In a robot's sprung wheel drive, a guide block slides up and down a fixed 12 mm post, pressed down by a coil spring round the post; this part closes the post's top, holds the spring's upper end and stops the block's upward travel. From the post's top face, which has an M6 thread, the block's top rests 52 mm below and may rise 10 mm; the spring fills those 52 mm, is 22 mm outside and 19 mm inside, and pushes with up to 35 N. A knock from a door sill may drive the block against the stop with 300 N, and 160 are needed a year.

Three jobs sit on one axis, so one turned piece does them all: a flange as the spring's seat, and a sleeve that guides the coils and ends where the block must stop.

The sleeve is 42 mm long, which leaves the block its 10 mm. Its 12.2 mm bore slips over the post. Its outside is 17.5 mm, so the coils have 0.75 mm of room all round. The flange is 24 mm across, wider than the spring, and 4 mm thick; a 6.6 mm hole takes the screw into the post, whose end bears against the flange from below.

Aluminium bar is enough: 300 N on the sleeve's 124 mm² is 2.4 MPa. Sleeve and bore are turned in one set-up, so they run true to each other, and the flange is faced in the second.

The part in build123d (millimetres):

```python
"""Spring cap. Screwed onto a post: its flange is the spring's seat, and its sleeve the spring's guide and the drive's upper stop."""

from build123d import *

GUIDE_D = 12
WHEEL_LIFT = 10
SPRING_WIRE = 1.5
SPRING_D = 22
SPRING_L = 52
SPRING_SEAT_T = 4
METRIC = {3: (0.5, 2.5, 3.4), 4: (0.7, 3.3, 4.5), 5: (0.8, 4.2, 5.5), 6: (1, 5, 6.6), 8: (1.25, 6.8, 9), 10: (1.5, 8.5, 11)}


def revolved(profile, mode=Mode.ADD):
    """Turns a profile of (diameter, z) corners about z; a third number is that corner's chamfer."""
    corners, points = [Vector(p[0] / 2, 0, p[1]) for p in profile], []
    for k, (p, corner) in enumerate(zip(profile, corners)):
        points += [corner + (corners[(k + way) % len(corners)] - corner).normalized() * p[2] for way in (-1, 1)] if len(p) > 2 else [corner]
    revolve(Face(Wire.make_polygon(points)), Axis.Z, mode=mode)


end, bore, d = WHEEL_LIFT - SPRING_L, GUIDE_D + 0.2, SPRING_D - 2 * SPRING_WIRE - 1.5
with BuildPart() as part:
    revolved([(bore, end, 0.3), (d, end, 0.5), (d, 0), (SPRING_D + 2, 0, 0.3), (SPRING_D + 2, SPRING_SEAT_T, 0.5), (METRIC[6][2], SPRING_SEAT_T), (METRIC[6][2], 0), (bore, 0)])

result = part.part
```
